This is the right half of a robot's ball-shaped head, 210 mm across, which encloses a servo, wiring and a loudspeaker. From the ball's centre, the flat back of the face plate is 74 mm forward; it offers three 3.2 mm holes on this side, on a 66 mm radius at 0° and ±50°, and its lower edge is 76 mm down. The left half meets this one at the middle and reaches 5 mm under it with a lip of 101.2 mm inner radius. A 97.4 mm ear ring with a loudspeaker fits on the side, its three screws on a 54.5 mm radius at 60°, 180° and 300° from straight ahead, 77 mm out. At the back a fixed arm, 35 mm wide, enters while the head nods through 60°, and sweeps the ball's skin from 47° above to 42° below straight back; a shutter on it, 64 mm wide, has an outer radius of 100.2 mm. Hands may press the ball with 50 N, half of it on this side. Five are wanted a year.

A thin double-curved shell with bosses inside would normally be moulded, but five a year will not pay for a mould. I sinter it in PA12 with the seam down and a 1.8 mm wall.

The front is cut flat for the face plate. Three lugs there take 2.9 mm tapping screws. A 25 N press on top of the ball, 74 mm behind them, pulls about 18 N on the upper one.

The side is flattened at 88 mm with a 98 mm opening, and three bosses hold the ear ring.

This half contributes 28 mm to the arm's slot, which runs from 51° above to 46° below straight back. A rim thickens the slot's edge inward to a radius of 101.2 mm, leaving 1 mm to the shutter, too little for a finger. The slot's ends are bevelled by 2.5 mm to push a finger out. A chin fills the step between ball and face plate.

The model, in CadQuery:

```python
"""Right shell."""

from math import cos, radians, sin
import cadquery as cq

BALL_R, BALL_T, FACE_X, EAR_Y, EAR_R = 105, 1.8, 74, 88, 49
SLOT_W, SLOT_ENDS, CHIN, CHIN_R = 56, (51, -46), (57, 36, 10), 10
LIP_R, SLOT_RIM_W, SLOT_RIM_ARC, SLOT_BEVEL = BALL_R - BALL_T - 2, 4, 4, 2.5
LUG_R, LUG_ANGLES, EAR_BOSS_R, EAR_BOSS_Y, EAR_ANGLES = 66, (-50, 0, 50), 54.5, 77, (60, 180, 300)
FACE = (216, 152)
PILOT = {2.2: 1.7, 2.9: 2.3}


def polar(radius, angle):
    return (radius * cos(radians(angle)), radius * sin(radians(angle)))


def rim(radius, y):
    return (radius ** 2 - y ** 2) ** 0.5


# Drawn on the left (+y) and mirrored below. Only the left shell has the lip, which reaches under this one. A rim round the slot runs close over the shutter, and its bevelled ends lift a finger out.
inner, flat = BALL_R - BALL_T, EAR_Y - 2
middle = BALL_R - BALL_T / 2
rim_start, rim_arc = 180 - SLOT_ENDS[0] - SLOT_RIM_ARC, SLOT_ENDS[0] - SLOT_ENDS[1] + 2 * SLOT_RIM_ARC
rim_y = SLOT_W / 2 + SLOT_RIM_W

lugs = cq.Workplane("YZ", origin=(FACE_X, 0, 0))
for angle in LUG_ANGLES:
    lugs = lugs.moveTo(*polar(LUG_R + 12, angle)).slot2D(24 + 8, 8, angle)
lugs = lugs.extrude(-10).intersect(cq.Workplane("XY").sphere(middle))

# it blends the ball into the face's lower edge
chin = (
    cq.Workplane("YZ", origin=(FACE_X, 0, 0))
    .moveTo(0, -FACE[1] / 2)
    .rect(CHIN[0], CHIN[1], centered=False)
    .extrude(-CHIN[2])
    .edges("|X").edges(">Y").edges("<Z")
    .fillet(CHIN_R)
    .cut(cq.Workplane("XY").sphere(middle).rotate((0, 0, 0), (0, 0, 1), 180))
)

ball = (
    cq.Workplane("XY")
    .moveTo(-BALL_R, 0)
    .threePointArc((-rim(BALL_R, EAR_Y / 2), EAR_Y / 2), (-rim(BALL_R, EAR_Y), EAR_Y))
    .lineTo(-EAR_R, EAR_Y)
    .lineTo(-EAR_R, flat)
    .lineTo(-rim(inner, flat), flat)
    .threePointArc((-rim(inner, flat / 2), flat / 2), (-inner, 0))
    .close()
    .revolve(360, (0, 0, 0), (0, 1, 0))
)

slot_rim = (
    cq.Workplane("XY")
    .moveTo(-middle, 0)
    .threePointArc((-rim(middle, rim_y / 2), rim_y / 2), (-rim(middle, rim_y), rim_y))
    .lineTo(-rim(LIP_R, rim_y), rim_y)
    .threePointArc((-rim(LIP_R, rim_y / 2), rim_y / 2), (-LIP_R, 0))
    .close()
    .revolve(rim_arc, (0, 0, 0), (0, -1, 0))
    .rotate((0, 0, 0), (0, 1, 0), 180 - rim_start)
)

beyond_face = cq.Workplane("YZ", origin=(FACE_X, 0, 0)).rect(4 * BALL_R, 4 * BALL_R).extrude(BALL_R)

slot = (
    cq.Workplane("XZ")
    .polyline([(0, 0)] + [polar(2 * BALL_R, 180 - angle) for angle in (SLOT_ENDS[0], 0, SLOT_ENDS[1])])
    .close()
    .extrude(SLOT_W / 2, both=True)
)


def slot_end(edge):
    p = edge.positionAt(0.5)
    return abs(p.Length - BALL_R) < 0.01 and p.x < 0 and 1 < p.y < SLOT_W / 2 - 1


half = ball.union(slot_rim).cut(beyond_face).cut(slot)
half = half.edges().filter(slot_end).chamfer(SLOT_BEVEL)
half = half.union(lugs).union(chin)

lug_holes = (
    cq.Workplane("YZ", origin=(FACE_X, 0, 0))
    .pushPoints([polar(LUG_R, angle) for angle in LUG_ANGLES])
    .circle(PILOT[2.9] / 2)
    .extrude(-8.5)
)
half = half.cut(lug_holes)

ear_bosses = cq.Workplane("XZ", origin=(0, EAR_BOSS_Y, 0)).pushPoints(
    [polar(EAR_BOSS_R, angle) for angle in EAR_ANGLES]
)
half = half.union(ear_bosses.circle(7 / 2).extrude(-(flat + 0.5 - EAR_BOSS_Y)))

ear_holes = cq.Workplane("XZ", origin=(0, EAR_BOSS_Y, 0)).pushPoints(
    [polar(EAR_BOSS_R, angle) for angle in EAR_ANGLES]
)
half = half.cut(ear_holes.circle(PILOT[2.9] / 2).extrude(-(flat - 0.3 - EAR_BOSS_Y)))

result = half.mirror("XZ")
```
